This shell sits on the back of a patient's gloved index finger, between the middle and end joints, and bends it. Datum is the middle joint's axis, with x towards the wrist and z up.

The end joint is at (-30, 0). Both neighbouring shells are 26 mm wide and must fit inside yours at the joints, turning on 3 mm pins. A rocker 2.66 mm thick pivots at (-19.5, 24) on a 2.5 mm pin and pushes there with up to 94 N. Links 6 mm wide swing ahead of and behind it on the centre plane.

The glove's back lies 8.4 mm above the axis, with a 0.5 mm sensor and a 0.6 mm strap over it. The strap is 8 mm wide, must pull as well as close round the finger, and sits near x = -17.5. Sensor wiring begins 16.4 mm from the centre plane, with the next finger beyond it. Sweat and wipes are normal. We build 20 a year.

I mill this from 7075 bar and anodise it; at 20 a year a mould can't pay for itself. One side view shapes cheeks, roof and lugs together.

The cheeks stand 26.2 mm apart, so the 26 mm neighbours have 0.1 mm on each side. They are 2.5 mm thick, because they grip the hinge pins. The whole is 31.2 mm wide. The pin holes are 2.98 mm, countersunk outside, so the heads end flush and stop the press.

The roof's underside is at 9.5 mm: glove, sensor and strap exactly. Two triangular lugs, each 2.1 mm thick, rise to the rocker's pin. Their long roots take its 94 N in their own plane. The 6.2 mm slot between them passes the 6 mm links.

Two slots in the roof, 9.6 x 1.6 mm, leave a bar 2.7 mm wide. The strap runs up one, over the bar and down the other, so it can lift the finger too.

CAD program (build123d, mm):

```python
"""Index middle shell."""

import math
from build123d import *

PLAY = 0.1  # side play of links and shells
PIN_D, HINGE_D = 2.5, 3  # link pins and hinge pins, ground
PRESS = 0.02
PIN_GRIP = PIN_D - PRESS
FLUSH_HEAD, FLUSH_LAND = 0.6, 0.1  # a flush pin's countersunk head is this much wider than its shank, and stops the press
FINGERS = {  # y of the module, lengths of the proximal and middle shells, knuckle angle as drawn
    "Index": dict(y=0, proximal=39, middle=30, bend=0),
    "Middle": dict(y=39, proximal=42, middle=33, bend=10),
}
WALL = 1.5
SHELL_W = 26
SHELL_TOP = 11
LUG_R = 5
SHELL_HALF = SHELL_W / 2
CHEEK_T = 2.5  # the outer lugs, which grip the hinge pins
MIDDLE_HALF, MIDDLE_VAULT_R = SHELL_HALF + PLAY + CHEEK_T, 4.3
LINK_W = 6
FORK_W = 10.4
FORK_DIP = 0.4
POST = (-19.5, 24)  # from the middle joint
LOOP_X = (22, -17.5, -16)  # from the middle, middle and end joint
LOOP_SLOT_L, LOOP_SLOT_W, LOOP_BAR = 9.6, 1.6, 2.7  # each strap runs up one slot, over a bar of the shell's roof and down another
MIDDLE_REAR = ((0, 0, LUG_R), (-6.5, 7.2, -2.2), (*POST, 3.7))
MIDDLE_FRONT = ((2.5, 7, -2), (0, 0, LUG_R))  # from the end joint
MIDDLE_SECTION = ((MIDDLE_HALF, -LUG_R - 1), (MIDDLE_HALF, 7.5, 6), (FORK_W / 2, 16.5, 10), (FORK_W / 2, POST[1] + 5))  # corners (y, z, r)


def belt(*circles):
    """The outline that runs anticlockwise round circles (x, y, r); a negative r is a hollow, none a corner."""
    circles = [(*c, 0)[:3] for c in circles]
    runs = []
    for (ax, ay, ar), (bx, by, br) in zip(circles, circles[1:] + circles[:1]):
        way = math.atan2(by - ay, bx - ax) - math.asin((br - ar) / math.hypot(bx - ax, by - ay))
        out = Vector(math.sin(way), -math.cos(way))
        runs.append((Vector(ax, ay) + out * ar, Vector(bx, by) + out * br, Vector(math.cos(way), math.sin(way))))
    with BuildSketch() as outline:
        with BuildLine():
            for (start, end, way), (onward, _, _) in zip(runs, runs[1:] + runs[:1]):
                Line(start, end)
                if (onward - end).length > 1e-6:
                    TangentArc(end, onward, tangent=way)
        make_face()
    return outline.sketch


def rounded(*corners):
    """An anticlockwise polygon whose corners (x, y, r) are rounded."""
    spots, circles = [Vector(*c[:2]) for c in corners], []
    for k, corner in enumerate(corners):
        come, go = (spots[k] - spots[k - 1]).normalized(), (spots[(k + 1) % len(spots)] - spots[k]).normalized()
        turn, r = math.atan2(come.cross(go).Z, come.dot(go)), (*corner, 0)[2]
        centre = spots[k] + (go - come).normalized() * (r / math.cos(turn / 2))
        circles.append((centre.X, centre.Y, math.copysign(r, turn)))
    return belt(*circles)


def box(u0, u1, v0, v1, r=0):
    return rounded((u0, v0, r), (u1, v0, r), (u1, v1, r), (u0, v1, r))


def mirrored(*half):
    """A section from its right half, given from the bottom up."""
    return rounded(*half, *((-c[0], *c[1:]) for c in reversed(half)))


def hood(half, low, top, r):
    return mirrored((half, low), (half, top, r))


def across(side_view, y0, y1=None, mode=Mode.ADD):
    """Extrudes an (x, z) outline from y0 to y1, or y0 wide about the middle."""
    y0, y1 = (-y0 / 2, y0 / 2) if y1 is None else sorted((y0, y1))
    extrude(Plane.XZ.offset(-y0) * side_view, amount=y1 - y0, dir=(0, 1, 0), mode=mode)


def along(end_view, x0, x1, mode=Mode.ADD):
    extrude(Plane.YZ.offset(x0) * end_view, amount=x1 - x0, dir=(1, 0, 0), mode=mode)


def upright(plan, z0, z1, mode=Mode.ADD):
    extrude(Plane.XY.offset(z0) * plan, amount=z1 - z0, dir=(0, 0, 1), mode=mode)


Y = Vector(0, 1, 0)
FROM_MOUTH = (Align.CENTER, Align.CENTER, Align.MIN)


def hole(at, way, d, depth, mouth=0):
    """A hole from a face; mouth is the diameter of a 90 degree countersink."""
    with Locations(Plane(at, z_dir=way)):
        Cylinder(d / 2, depth, align=FROM_MOUTH, mode=Mode.SUBTRACT)
        if mouth:
            Cone(mouth / 2, d / 2, (mouth - d) / 2, align=FROM_MOUTH, mode=Mode.SUBTRACT)


def cross_hole(x, z, d, width=40):
    hole((x, -width / 2, z), Y, d, width)


def flush_seat(x, z, d, *faces):
    """A hole that grips flush pins of diameter d, countersunk in the faces at these y."""
    cross_hole(x, z, d - PRESS)
    for y in faces:
        hole((x, y, z), -math.copysign(1, y) * Y, d - PRESS, WALL, mouth=d + FLUSH_HEAD + 2 * FLUSH_LAND)


def strap_slots(x, roof, bar=LOOP_BAR):
    for side in (-1, 1):
        y, run = side * (bar + LOOP_SLOT_W) / 2, (LOOP_SLOT_L - LOOP_SLOT_W) / 2
        upright(belt((x - run, y, LOOP_SLOT_W / 2), (x + run, y, LOOP_SLOT_W / 2)), roof - 2 * WALL, roof, Mode.SUBTRACT)


length = FINGERS["Index"]["middle"]

with BuildPart() as shell:
    along(mirrored(*MIDDLE_SECTION), -length - 2 * LUG_R, 2 * LUG_R)
    across(belt(*MIDDLE_REAR, *((x - length, z, r) for x, z, r in MIDDLE_FRONT)), 2 * MIDDLE_HALF, mode=Mode.INTERSECT)
    along(hood(MIDDLE_HALF - CHEEK_T, -2 * LUG_R, SHELL_TOP - WALL, MIDDLE_VAULT_R), -2 * length, length, Mode.SUBTRACT)
    along(box(-LINK_W / 2 - PLAY, LINK_W / 2 + PLAY, SHELL_TOP - FORK_DIP, 2 * POST[1]), -2 * length, length, Mode.SUBTRACT)
    strap_slots(LOOP_X[1], SHELL_TOP)
    for x in (0, -length):
        flush_seat(x, 0, HINGE_D, -MIDDLE_HALF, MIDDLE_HALF)
    cross_hole(*POST, PIN_GRIP)

result = shell.part
```
